This is the frame side of a drone arm's folding hinge. All four side arms should use the same part.

Datum: the arm's axis at the pivot's height; z outward along the arm, x toward the side it folds to.
- Clamp on the frame: 40 mm bore, 46 mm long, centred at z = -56. A 4 mm dowel in it sets the hinge's lean: the pivot lies 8° from the dowel's direction, to either side, with the dowel at z = -48 or -64 depending on the corner.
- Arm knuckle: 20 mm thick tongue on an 8 mm pin at x = 16. Its flat face, 57.5 mm across, bears at z = 23, and it swings 118°.
- Lock nut: M60 x 2, bore 57.8 mm, engaging from z = -29.3 to -19.3.
- Two 5.5 mm leads and two thinner ones pass through.
- Load: 245 N across the arm at z = 862.
- 1,200 a year, outdoors.

Most of it is round, so it is turned from 7075-T6 and threaded; then the fork is milled and the pin and dowel holes are reamed.

The neck is 40 mm outside and 34 mm inside. Where that bore ends, 2 mm inside the clamp, it takes 245 N x 897 mm = 220 N m on 3,000 mm³, or 73 MPa, and it leaves plenty of room for the leads. A 30 mm bore carries on through the hinge.

The barrel is 57.5 mm, so the nut slides over it. The fork, 20.2 mm wide, stops where the thread begins, which keeps all five turns unbroken.

Beyond the pin the ears are cut down from z = 23 to 18. The knuckle's face turns 23 mm from the pin. At full height the ear's corner would be about 25 mm away and block it; cut down, it is 21 mm away and clears.

Four dowel holes, one for each corner's position and lean, let one part serve all four arms.

The part in CadQuery (millimetres):

```python
"""Long root."""

import math
import cadquery as cq

SIDES = (1, -1)
HINGE_ROLL = 8  # side hinges lean, so that the folded arms pass one over the other
barrel, thread, slot, shoulder = 57.5, 60, 19.3, 3
offset, ear, ear_rim, tongue = 16, 23, 18, 20
pin, bore, stub, clamp_at = 8, 30, 80, 56
STUB_D, STUB_BORE, STUB_FLOOR = 40, 34, 3
PIN_PLAY = 0.03
LOCK_THREAD = 10
nose = slot + LOCK_THREAD
KEY_D = 4
KEY_L = 8
KEY_AT = 8
KEY_FIT = 0.03


def sin(degrees):
    return math.sin(math.radians(degrees))


def cos(degrees):
    return math.cos(math.radians(degrees))


def key_holes():
    """Where the dowels enter a root: one hole for each place that it fits."""
    holes = []
    for ahead in SIDES:  # front and rear dowels find different holes
        for side in SIDES:
            along = cq.Vector(-ahead * sin(HINGE_ROLL), side * cos(HINGE_ROLL), 0)
            start = along * (STUB_BORE / 2 - 1) + cq.Vector(0, 0, KEY_AT * ahead - clamp_at)
            holes.append(cq.Plane(origin=start, xDir=(0, 0, 1), normal=along))
    return holes


r, crest, neck, seat = barrel / 2, thread / 2, STUB_D / 2, -nose - shoulder
root = (
    cq.Workplane("XZ")
    .polyline([
        (STUB_BORE / 2, -stub), (neck - 0.5, -stub), (neck, 0.5 - stub), (neck, seat), (r, seat), (r, -nose),
        (crest, crest - r - nose), (crest, r - crest - slot), (r, -slot), (r, ear - 0.5), (r - 0.5, ear),
        (bore / 2, ear), (bore / 2, seat - STUB_FLOOR), (STUB_BORE / 2, seat - STUB_FLOOR)])
    .close()
    .revolve(360, (0, 0, 0), (0, 1, 0))
)

# the fork
root = root.cut(
    cq.Workplane("XY", origin=(0, 0, -slot))
    .box(2 * r + 2, tongue + 0.2, ear + slot, centered=(True, True, False))
)

# the knuckle swings over this step
root = root.cut(
    cq.Workplane("XY", origin=(offset, 0, ear_rim))
    .box(r - offset, 2 * r, ear - ear_rim, centered=(False, True, False))
)

root = root.cut(
    cq.Workplane("XZ", origin=(offset, 0, 0)).circle((pin + PIN_PLAY) / 2).extrude(r, both=True)
)

for key in key_holes():
    root = root.cut(cq.Workplane(key).circle((KEY_D + KEY_FIT) / 2).extrude(KEY_L))

result = root
```
